Five cables, each 5 mm thick and together 16 mm across, run through the middle of a robot's forearm joint and twist by up to 180° each way. Round them a steel shaft and pulley with a 36 mm bore spin at up to 3,000 rpm. This part keeps the two apart and turns with the forearm. It goes through a 27 mm bore, 13 mm long, in the forearm's flange. The datum is the floor of a 10 mm deep recess in the flange's front; it has three M3 threads on a 37 circle. The spinning parts begin 15 mm behind the datum and end, with their screw heads, 110.5 mm behind it. There is 60 mm of room across in front. The yearly number is 400.

The guard needs a smooth inside for cables that rub as they twist, and it carries no load. Acetal suits that: it slides well without grease. At 400 a year it is turned from rod and bored from both ends, which needs no mould.

The shank is 26.9 mm outside and slips through the flange's bore. The 23 mm inside leaves 3.5 mm all round the bundle and a wall of just under 2 mm. To the spinning bore there are 4.5 mm of air, so a slight bow in the tube does no harm.

It reaches 112 mm behind the datum, 1.5 beyond the last spinning screw head, so no cable can touch one at the exit. The collar, 46 mm across and 3 thick, takes the three M3 screws. Both mouths are opened out, the front one to 27 mm, so that cables don't bend over a sharp edge.

CAD program (build123d, mm):

```python
"""Cable tube. The collar's underside lies on the datum, at z = 0; z points to the front."""

from typing import NamedTuple
from build123d import *

UP, DOWN, FAR, NEAR, REAR, FRONT = (Vector(v) for v in ((0, 0, 1), (0, 0, -1), (0, 1, 0), (0, -1, 0), (1, 0, 0), (-1, 0, 0)))
BELOW = (Align.CENTER, Align.CENTER, Align.MAX)
LEAD_IN = 0.5  # chamfer on the tube's rear end, inside and out
SLIP = 0.04
PITCH = {3: 0.5, 4: 0.7, 5: 0.8, 6: 1, 8: 1.25, 10: 1.5, 16: 2}
TAP_DRILL = {3: 2.5, 4: 3.3, 5: 4.2, 6: 5, 8: 6.8, 10: 8.5}
CLEAR = {3: 3.4, 4: 4.5, 5: 5.5, 6: 6.6, 8: 9, 10: 11}


class Holes(NamedTuple):
    """A pattern of like holes: their mouths, the way out of the metal, the size and the full depth."""
    at: list
    way: Vector
    d: float
    depth: float
    kind: str = "blind"  # blind, through, reamed, reamed through, tapped, tapped through
    pitch: float = 0  # of a fine thread


def facing(at, way, x=None):
    """A place whose z points along way."""
    return Plane(origin=at, z_dir=way, x_dir=x or (FAR if abs(way.X) > 0.9 else REAR)).location


def circle_of(centre, way, pcd, count, start=0):
    """The points of a bolt circle."""
    return [(facing(centre, way) * Rot(0, 0, start + 360 * k / count) * Pos(pcd / 2, 0, 0)).position for k in range(count)]


class StrainWave(NamedTuple):
    flange_d: float
    flange_t: float
    case_pcd: float
    case_n: int
    case_m: int
    body_d: float
    pilot_l: float
    out_d: float
    out_z: float
    out_pcd: float
    out_n: int
    out_m: int
    bore_d: float
    shaft_d: float
    input_d: float
    input_z: float  # end of the input shaft, behind the seat
    input_pcd: float
    input_m: int
    out_thread: float  # depths of the tapped holes
    input_thread: float


WAVE32 = StrainWave(147, 11, 132, 12, 5, 115, 32.5, 97, 25, 72, 12, 5, 36, 44, 54, 39.5, 45, 4, 7.5, 4.5)  # J4: hollow unit, size 32
J4_SEAT_X = -133
J4_OUT_X = J4_SEAT_X - WAVE32.out_z
J4_FLANGE_X = (-184, -156)
J4_RECESS = 10
TUBE_D, TUBE_BORE, TUBE_COLLAR, TUBE_COLLAR_T, TUBE_PCD, TUBE_END_X = 27, 23, 46, 3, 37, -62  # cable tube


def drill(*patterns):
    """Cuts hole patterns into the part that is being built; a blind thread has its core hole below it."""
    for h in patterns:
        with Locations(*[facing(p, h.way) for p in h.at]):
            Cylinder(h.d / 2, h.depth, align=BELOW, mode=Mode.SUBTRACT)
            if h.kind == "tapped":
                Cylinder(core_d(h) / 2, h.depth + 2 * (h.pitch or PITCH[h.d]), align=BELOW, mode=Mode.SUBTRACT)


def core_d(h):
    return h.d - h.pitch if h.pitch else TAP_DRILL[h.d]


def outline(*points, radius=0):
    """A closed sketch through points, its corners rounded."""
    with BuildSketch() as sketch:
        with BuildLine():
            Polyline(*points, close=True)
        make_face()
        if radius:
            fillet(sketch.vertices(), radius)
    return sketch.sketch


def turned(*profile):
    """The half section of a round piece about z, from (diameter, z) points."""
    return Plane.XZ * outline(*[(d / 2, z) for d, z in profile])


def revolved(profile):
    revolve(turned(*profile), axis=Axis.Z)


C = LEAD_IN
FLANGE_FRONT = J4_OUT_X - J4_FLANGE_X[0]
FLANGE_FLOOR = FLANGE_FRONT - J4_RECESS
TUBE_THREADS = Holes(circle_of((0, 0, FLANGE_FLOOR), UP, TUBE_PCD, 3, 15), UP, 3, 9, "tapped")
TUBE_L = FLANGE_FLOOR + TUBE_END_X - J4_OUT_X
TUBE_SHANK = TUBE_D - 3 * SLIP
TUBE_OUTSIDE = [(TUBE_SHANK - 2 * C, -TUBE_L), (TUBE_SHANK, C - TUBE_L), (TUBE_SHANK, 0), (TUBE_COLLAR, 0), (TUBE_COLLAR, TUBE_COLLAR_T)]
TUBE_INSIDE = [(TUBE_BORE + 1, -TUBE_L), (TUBE_BORE, C - TUBE_L), (TUBE_BORE, 1), (TUBE_BORE + 4, TUBE_COLLAR_T)]
TUBE_THROUGH = Holes([Vector(p.X, p.Y, TUBE_COLLAR_T) for p in TUBE_THREADS.at], UP, CLEAR[3], TUBE_COLLAR_T, "through")

with BuildPart() as tube:
    revolved(TUBE_OUTSIDE + TUBE_INSIDE[::-1])
    drill(TUBE_THROUGH)

result = tube.part
```
